- Magnifies the pan's movement in a dial scale: a link pulls it down at 44 mm from its pivot, and it lowers a toothed rack at 65 mm.
- Datum: pivot axis and centre plane; sizes forward and up, with the lever level at half load.
- Pivot: 1.5 mm pin through two bracket ears, 20.6 mm over their outer faces.
- Link carrier: 7 mm high, lies against a face 10.6 mm right of centre, held by M2 screws 16 and 26 mm forward. It must shift 2 mm each way for calibration.
- Rack stud: M2 thread, clamped to the same face, 64.8 mm forward and 4.5 mm up.
- Rack spring: hooks on at the left, 11 mm from centre, 65.4 mm forward and 3.4 mm down.
- Swing: 12° each way.
- Shock: 5 N at the rack and 7 N at the link, estimated.
- Yearly need: 20,000.

Two arms straddle the bracket's ears, which keeps the lever square on its pin. The ears measure 20.6 mm, so arms 23 mm apart outside, in 0.91 mm steel, leave 0.3 mm each side.

A web 16 mm long joins the arms on top. It runs 4.4 mm above the axis, so the link carrier, 3.5 mm high above the axis, slides under it with 0.9 mm to spare. The whole piece is pierced, blanked and bent in a progressive die and zinc plated.

Each arm is 7 mm high. The shock bends the right one most at the link carrier's outer screw, by 5 N × 39 mm over 7.2 mm³, only 27 MPa. From 48 mm forward the arms part: the right one bends up to the rack stud's 2.2 mm hole, and the left one bends down to a 2.5 mm hole for the spring.

Two slots, 2.2 mm wide, give the M2 screws their 2 mm of adjustment each way.

The part in CadQuery (millimetres):

```python
"""Rack lever. The right arm carries the span slider and the rack; the left ends level with the rack's eye, so that the spring pulls it only sideways."""

import math

import cadquery as cq

M2_CLEAR = 2.2
PIN_HOLE = 1.6
LEAN = 4
RACK_EYE = (5.2, -8)
LEVER_T = 0.91
LEVER_H = 7
FORK_W = 23
FORK_WEB = (8, 24)
FORK_KNEE = 48
RACK_ARM = 65
SPAN_SCREWS = (16, 26)
SPAN_TRAVEL = 2
HOOK_HOLE = 2.5


def channel(across, high, t, width):
    """A U of these outside sizes, open downwards, with its feet on the XY plane."""
    inside = (
        cq.Workplane()
        .box(across - 2 * t, width, high - t, centered=(True, True, False))
        .edges("|Y and >Z")
        .fillet(t)
    )
    return (
        cq.Workplane()
        .box(across, width, high, centered=(True, True, False))
        .edges("|Y and >Z")
        .fillet(2 * t)
        .cut(inside)
    )


def lever(across, web, arms, tip_holes):
    """A flanged lever with its pivot on the x axis: a web between a left and a right arm, each through its stations."""
    top = LEVER_H / 2 + 2 * LEVER_T
    foot = LEVER_H / 2 - 1
    piece = channel(across, top - foot, LEVER_T, web[1] - web[0]).translate((0, -sum(web) / 2, foot))
    for x, stations, tip_hole in zip((LEVER_T - across / 2, across / 2), arms, tip_holes):
        side = cq.Workplane("YZ", origin=(x, 0, 0))
        arm = cq.Workplane("YZ")
        for (y0, z0), (y1, z1) in zip([(0, 0), *stations], stations):
            length = math.hypot(y1 - y0, z1 - z0)
            angle = math.degrees(math.atan2(z1 - z0, y1 - y0))
            arm = arm.union(
                side.center((y0 + y1) / 2, (z0 + z1) / 2)
                .slot2D(length + LEVER_H, LEVER_H, angle)
                .extrude(-LEVER_T)
            )
        arm = arm.cut(side.circle(PIN_HOLE / 2).extrude(-LEVER_T))
        arm = arm.cut(side.center(*stations[-1]).circle(tip_hole / 2).extrude(-LEVER_T))
        piece = piece.union(arm)
    return piece


# square to the rack at half load
lean = math.radians(-LEAN)
knee = (-FORK_KNEE, 0)
tip, eye = (
    (-RACK_ARM * math.cos(lean) - y * math.sin(lean), -RACK_ARM * math.sin(lean) + y * math.cos(lean))
    for y in (0, RACK_EYE[1])
)

span_slots = (
    cq.Workplane("YZ", origin=(FORK_W / 2, 0, 0))
    .pushPoints([(-y, 0) for y in SPAN_SCREWS])
    .slot2D(2 * SPAN_TRAVEL + M2_CLEAR, M2_CLEAR)
    .extrude(-LEVER_T)
)
fork = lever(FORK_W, FORK_WEB, [[knee, eye], [knee, tip]], [HOOK_HOLE, M2_CLEAR]).cut(span_slots)

result = fork
```
